- Carries torque from one end of a double-ended lift motor to a bevel gearbox.
- The two machines' shaft ends are both 28 mm in diameter, in line, and 430 mm apart face to face.
- A jaw coupling sits at each end: hubs bored 28 with a standard keyway, 35 long, needing 20 mm between shaft ends.
- 1,450 rev/min. Normal torque is 25 N m. If the other side of the drive runs free, the motor's full 99 N m peak comes through here.
- The shaft must come out without moving motor or gearbox.
- Covered by a guard, in a warm, dusty hall.
- A dozen a year.

Two gaps of 20 mm out of 430 leave a plain shaft 390 long. C45 bright bar is already close to size, so the work is a saw cut, two keyseats and a light grind to 27.95, on which the 28 mm hubs slide.

One diameter from end to end lets a hub slide along the shaft, so the coupling can be opened in place.

Each keyseat takes an 8 x 7 key, 32 long, and ends 3 mm from the shaft's end, so the key lies wholly within the 35 mm hub. At the 99 N m peak the 24 mm left under the keyseat sees about 36 MPa in shear, and the key's side about 98 MPa. C45 carries both.

The ends have a 0.4 mm chamfer to start the hubs.

CAD program (FreeCAD, mm):

```python
"""Short line shaft."""

import FreeCAD as App
import Part
from FreeCAD import Vector

SHAFT_KEY = (8, 7, 32, 4, 3.3)
JACK_XY = 1050
WORM_OFFSET = 85
BEVEL_X = JACK_XY - WORM_OFFSET
BEVEL_REACH = 170
MOTOR_REACH = 365
SHAFT_BORE, SHAFT_D, SHAFT_GAP, KEY_SETBACK = 28, 27.95, 20, 19
MOTOR_SHAFT_L = BEVEL_X - BEVEL_REACH - MOTOR_REACH - 2 * SHAFT_GAP
Z = Vector(0, 0, 1)
BOTH = (-1, 1)


def key_seat(key, d, z):
    """The floor of a keyway on the +x side of a shaft along z."""
    return App.Placement(Vector(d / 2 - key[3], 0, z), App.Rotation(Vector(0, 1, 0), 90))


def parallel_key(key, placement=App.Placement()):
    r = key[0] / 2
    c = key[2] / 2 - r
    outline = Part.Wire([
        Part.LineSegment(Vector(-c, -r, 0), Vector(c, -r, 0)).toShape(),
        Part.Arc(Vector(c, -r, 0), Vector(c + r, 0, 0), Vector(c, r, 0)).toShape(),
        Part.LineSegment(Vector(c, r, 0), Vector(-c, r, 0)).toShape(),
        Part.Arc(Vector(-c, r, 0), Vector(-c - r, 0, 0), Vector(-c, -r, 0)).toShape(),
    ])
    part = Part.Face(outline).extrude(Z * key[1])
    return part.transformed(placement.toMatrix())


length = MOTOR_SHAFT_L

part = Part.makeCylinder(SHAFT_D / 2, length, Vector(0, 0, -length / 2))
part = part.makeChamfer(0.4, [e for e in part.Edges if isinstance(e.Curve, Part.Circle)])
for s in BOTH:
    part = part.cut(parallel_key(SHAFT_KEY, key_seat(SHAFT_KEY, SHAFT_BORE, s * (length / 2 - KEY_SETBACK))))

result = part
Part.show(result)
```
